All of a robot's cables and hoses plug in at one panel on the rear of its base. Coordinates are from the centre of the opening, x right and y up, seen from behind.

The opening is 212 × 152 mm in a flat machined face, with a 1.5 mm rubber gasket. M6 holes in the face are at (±118,±88), (0,±88) and (±118,0).

The panel holds:
- two large sockets at (±80,0) for the motors' 200 V supply, each needing a 35 × 108 mm window and four M4 on 32 × 130 mm;
- one small socket at (0,22), with a 35 × 60 mm window and four M4 on 32 × 83 mm;
- three M16 bulkhead fittings at x −32, 0 and 32, y −62.

Fitters pull plugs by hand and remove the panel with everything on it. IP54, coolant splash, 1,500 a year.

The panel is a flat plate full of openings, so one laser cut makes nearly all of it, and a change of socket costs only a new program. It is S235, powder-coated.

Powder and rubber part the panel from the base and its sockets carry 200 V, so without an earth point a loose core could make it live. An M6 weld stud, 16 mm long, stands on its back at (40,22), midway between two windows. The stud and a 14 mm circle round its foot are kept free of powder, for a slack 6 mm² earth lead to the base. The base's designer is asked for an M6 hole, tapped 11 mm deep in a bare face inside the base, for the lead's other end.

Thickness is 4 mm. That gives the M4 socket screws 4/0.7 = 5.7 turns of thread in the plate itself, so no nuts have to be held behind it when a socket is changed. It also keeps the plate flat on its gasket when plugs are pulled.

The outline is 258 × 198 mm with 10 mm corners, which leaves 7.7 mm of metal outside the screw holes. Eight 6.6 mm holes spread the pressure, with one in the middle of each side. The windows have 3 mm corners. The bulkhead holes are 16.5 mm, an easy fit for M16 necks, in the space below the small socket. The fittings are held by M16 × 1.5 cable-gland locknuts, 19 mm across flats. A common M16 nut, 24 mm across flats, is 27.7 mm across its corners, so it reaches down to y −75.9, 0.1 mm short of the opening's cast edge, while the play in the screw and bulkhead holes is 0.3 + 0.25 = 0.55 mm. Stopped corner down, it can catch there and hold the panel off its gasket. The locknut is 21.9 mm across its corners and reaches down to y −73.0, which leaves 3.0 − 0.55 = 2.45 mm for the roughness of the casting.

The model, in CadQuery:

```python
"""Connector panel."""

import cadquery as cq

CLEARANCE = {3: 3.4, 4: 4.5, 5: 5.5, 6: 6.6, 8: 9, 10: 11, 12: 13.5, 16: 17.5, 20: 22}
WINDOW_CORNER = 3

BULKHEAD_D = 16
PANEL_SIZE, PANEL_THICK = (258, 198), 4
PANEL_CORNER = 10
PANEL_SCREWS_APART = (236, 176)
PANEL_MIDDLE_SCREWS = ((0, 88), (0, -88), (118, 0), (-118, 0))
PANEL_SOCKETS = ((80, 0, 108, 130), (-80, 0, 108, 130), (0, 22, 60, 83))  # sizes 24B, 24B and 10B: x, y, window length, screw pitch
SOCKET_WINDOW = 35
SOCKET_SCREWS_APART = 32
SOCKET_SCREW = 4  # M4, tapped right through the panel
PANEL_USER_SPOTS = ((-32, -62), (0, -62), (32, -62))  # with locknuts 19 across flats, which clear the edge of the opening
PANEL_EARTH, EARTH_STUD = (40, 22), (6, 16)  # M6 weld stud on the back, free of powder: diameter, length

# panel with its screw holes and bulkhead holes
panel = (
    cq.Workplane("XY")
    .box(*PANEL_SIZE, PANEL_THICK, centered=(True, True, False))
    .edges("|Z")
    .fillet(PANEL_CORNER)
    .faces(">Z")
    .workplane(origin=(0, 0, PANEL_THICK))
    .rect(*PANEL_SCREWS_APART, forConstruction=True)
    .vertices()
    .hole(CLEARANCE[6])
    .faces(">Z")
    .workplane(origin=(0, 0, PANEL_THICK))
    .pushPoints(PANEL_MIDDLE_SCREWS)
    .hole(CLEARANCE[6])
    .faces(">Z")
    .workplane(origin=(0, 0, PANEL_THICK))
    .pushPoints(PANEL_USER_SPOTS)
    .hole(BULKHEAD_D + 0.5)
)

# socket windows, each with four tapped holes
for x, y, long, pitch in PANEL_SOCKETS:
    window = (
        cq.Workplane("XY", origin=(x, y, 0))
        .rect(SOCKET_WINDOW, long)
        .extrude(PANEL_THICK)
        .edges("|Z")
        .fillet(WINDOW_CORNER)
    )
    panel = (
        panel.cut(window)
        .faces(">Z")
        .workplane(origin=(x, y, PANEL_THICK))
        .rect(SOCKET_SCREWS_APART, pitch, forConstruction=True)
        .vertices()
        .hole(SOCKET_SCREW)
    )

# earth stud
stud = cq.Workplane("XY").center(*PANEL_EARTH).circle(EARTH_STUD[0] / 2).extrude(-EARTH_STUD[1])

result = panel.union(stud)
```
